- Job: limit a slide's travel to 20 mm plus 0.3 mm at each end, by meeting the two ends of a slot in the fixed floor.
- Datum: axis of the fixing screw, on the table's underside; y points to the rear.
- Table: M2.5 countersunk screw from above, reaching 2.45 mm below the underside and yielding at 3.2 kN. A cross seat at y 3.6 is 2.02 mm wide, 6 mm long and 0.5 mm deep. The table's front edge is at y -2.6.
- Slot: 3.2 mm wide, 25.6 mm long, hardened, with 1.6 mm end radii; floor from z -4.8 to -7.2. At the front stop its front end is at y -1.4.
- A coil comes as near as y 5.6.
- Load: homing at 6 mm/s; a runaway's blow of 1 kN must not tear it off.
- Magnets are close by, and stray pull would disturb the motor's force.
- 3,000 a year.

The slot length less the travel fixes the pin: 25.6 - 20.6 = 5 mm. It is 2.8 mm wide, so it has 0.2 mm on each side, and its ends have a 1.5 mm radius to bear well on the slot's 1.6 mm.

A hardened steel pin would last better, but the magnets would draw it to the slot's ends. I mill the post from cold-drawn 303, which is non-magnetic, and accept that a hard crash may mark it.

The blow lands about 5.7 mm below the table. At the rear stop the post pries about its front edge, 2.6 mm from the screw: 1 kN x 5.7 / 2.6 = 2.2 kN, under the 3.2 kN at which the screw yields. A cross key, 2 mm wide and 0.4 mm high, takes the shear and keeps the post square.

The block is 3.7 x 7.5 mm and ends at y 4.9, 0.7 mm before the coil. Its thread is 3.2 mm deep, so the screw never bottoms.

The model, in build123d:

```python
"""Stop post. A block under the table's front edge, whose pin runs in the rail's slot. Its origin is the screw's axis on its top face.

It is non-magnetic: a steel pin would be drawn to the slot's ends with 0.2 N."""

from build123d import *

M2_5 = 2.5
WEB_Z = 7.2
POST_W, POST_L, POST_Z = 3.7, 7.5, 3.1
POST_SCREW_Y = 2.6
PIN_W, PIN_Y = 2.8, 1.2  # the oblong pin in the rail's slot, and its front end from the table's front
PIN_L, PIN_R, PIN_Z = 5, 1.5, 0.6  # its ends nearly match the slot's, which are hardened
PIN_CHAMFER = 0.2
POST_TAP_DEPTH, POST_DRILL_D, POST_DRILL_DEPTH = 3.2, 2.05, 4
KEY_L, KEY_H, KEY_Y = 2, 0.4, 6.2  # the cross key that keeps the post square and takes the blow's shear
KEY_CHAMFER = 0.1
ON_TOP = (Align.CENTER, Align.CENTER, Align.MIN)
BELOW = (Align.CENTER, Align.CENTER, Align.MAX)

with BuildPart() as post:
    with BuildSketch(Plane.XY.offset(PIN_Z - WEB_Z)):
        with Locations((0, PIN_Y + PIN_L / 2 - POST_SCREW_Y)):
            SlotOverall(PIN_L, 2 * PIN_R, rotation=90)
    extrude(amount=POST_Z - PIN_Z)
    chamfer(post.edges().group_by(Axis.Z)[0], PIN_CHAMFER)
    Box(PIN_W, 2 * POST_L, WEB_Z, align=BELOW, mode=Mode.INTERSECT)
    with Locations((0, POST_L / 2 - POST_SCREW_Y)):
        Box(POST_W, POST_L, WEB_Z - POST_Z, align=BELOW)
    with Locations((0, KEY_Y - POST_SCREW_Y)):
        Box(POST_W, KEY_L, KEY_H, align=ON_TOP)
    chamfer(post.edges().group_by(Axis.Z)[-1].filter_by(Axis.X), KEY_CHAMFER)
    Cylinder(M2_5 / 2, POST_TAP_DEPTH, align=BELOW, mode=Mode.SUBTRACT)
    Cylinder(POST_DRILL_D / 2, POST_DRILL_DEPTH, align=BELOW, mode=Mode.SUBTRACT)

result = post.part
```
